Datum: the face where the return spring pushes up; Z up along the rod's axis, X backward.

- Job: pass a button's push to a tilting clutch plate.
- From above, a 6 mm tube with a knurled end, 5.6 mm across and 6 mm long, stands at Z 13 and pushes with 30 N.
- From below, a 7 mm spring pushes back with 4 to 7 N. A 3 mm rod runs through.
- The plate lies at Z 6.5 to 9, X −4 to 12.5, and is 14 mm wide at the axis. A bias spring of 5 mm inner diameter lifts it from Z 2.
- An M2.5 x 6 set screw at X 10.5 presses the plate's tail. Its tip starts at Z 10.2 and must be adjustable.
- Room: Y ±4.7 between two legs; X −7 to 15; top below Z 20.5, less a 1.5 mm damper. Sprung arms need both front corners cut back about 1 mm.
- 10,000 a year.

The plate has to enter from the back and tilt freely, so the carriage is a C seen from the side. Its mouth is open from Z 2 to 11, and a 2.5 mm web in front joins base and head.

The head takes the tube in a 5.52 mm hole, 6 mm deep, into which the knurl bites. From the head a 4 mm arm reaches back over the plate's tail. With the spring's share taken off, the screw carries about 23 N, 6 mm from the arm's root. That is 138 N·mm on a section 9 mm wide and 4 mm deep, or about 6 MPa, which acetal bears easily. A boss lengthens the screw's thread to 5 mm.

A shallow recess centres the return spring, and a 4.8 mm pilot the bias spring. The rod has a 3.2 mm hole. The part is moulded with core pins from both ends, then drilled and tapped for the screw.

The part in CadQuery (millimetres):

```python
"""Carriage."""

import cadquery as cq

DRAFT = 0.55
PLAY = 0.2
TIGHT = 0.08
ROD_D = 3
SHAFT_SEAT = 5.6
SHAFT_SUNK = 6
CARRIAGE_Z, HUB_H, HUB_HALF, ARM, CALIBRATION_D = 219, 19, 4.5, (11, 15), 2.5
PLATE_Z = 225.5
TAIL_X = 10.5
SPRING_Z, BIAS_Z = 204, 221
RETURN_SPRING = dict(wire=0.6, outer=7, active_coils=8, free_length=22, fitted_length=CARRIAGE_Z - SPRING_Z)
BIAS_SPRING = dict(wire=0.35, outer=5.7, active_coils=4, free_length=8.5, fitted_length=PLATE_Z - BIAS_Z)


def prism(plane, points, half, taper=0):
    """An outline drawn out to both sides of its plane."""
    return cq.Workplane(plane).polyline(points).close().extrude(half, both=True, taper=taper)


tapped = True

floor, (roof, arm), h = BIAS_Z - CARRIAGE_Z, ARM, HUB_HALF
carriage = prism("XZ", [(-6.8, -0.6), (h, -0.6), (h, floor), (-4.3, floor), (-4.3, roof), (TAIL_X + 3, roof), (TAIL_X + 3, arm),
                        (h, arm), (h, HUB_H), (-h, HUB_H), (-h, roof + 3), (-6.8, roof + 1.5)], h, DRAFT)
carriage = carriage.union(
    cq.Workplane("XY", origin=(TAIL_X, 0, arm)).circle(CALIBRATION_D).extrude(1, both=True)
)
# pilot for the bias spring
carriage = carriage.union(
    cq.Workplane("XY", origin=(0, 0, floor))
    .circle(BIAS_SPRING["outer"] / 2 - BIAS_SPRING["wire"] - 0.1)
    .extrude(1.2, both=True)
)
# room for the sprung arms at the front corners
room = prism("XY", [(-7, h - 1.2), (-5.6, h + 0.2), (-7, h + 0.2)], HUB_H)
carriage = carriage.cut(room).cut(room.mirror("XZ"))
carriage = carriage.cut(cq.Workplane("XY").circle(RETURN_SPRING["outer"] / 2 + 0.1).extrude(-1))

carriage = (
    carriage.copyWorkplane(cq.Workplane("XY", origin=(0, 0, HUB_H)))
    .pushPoints([(0, 0)])
    .hole(ROD_D + PLAY)
    .pushPoints([(0, 0)])
    .hole(SHAFT_SEAT - TIGHT, SHAFT_SUNK)
)
if tapped:
    carriage = carriage.pushPoints([(TAIL_X, 0)]).hole(CALIBRATION_D)

result = carriage
```
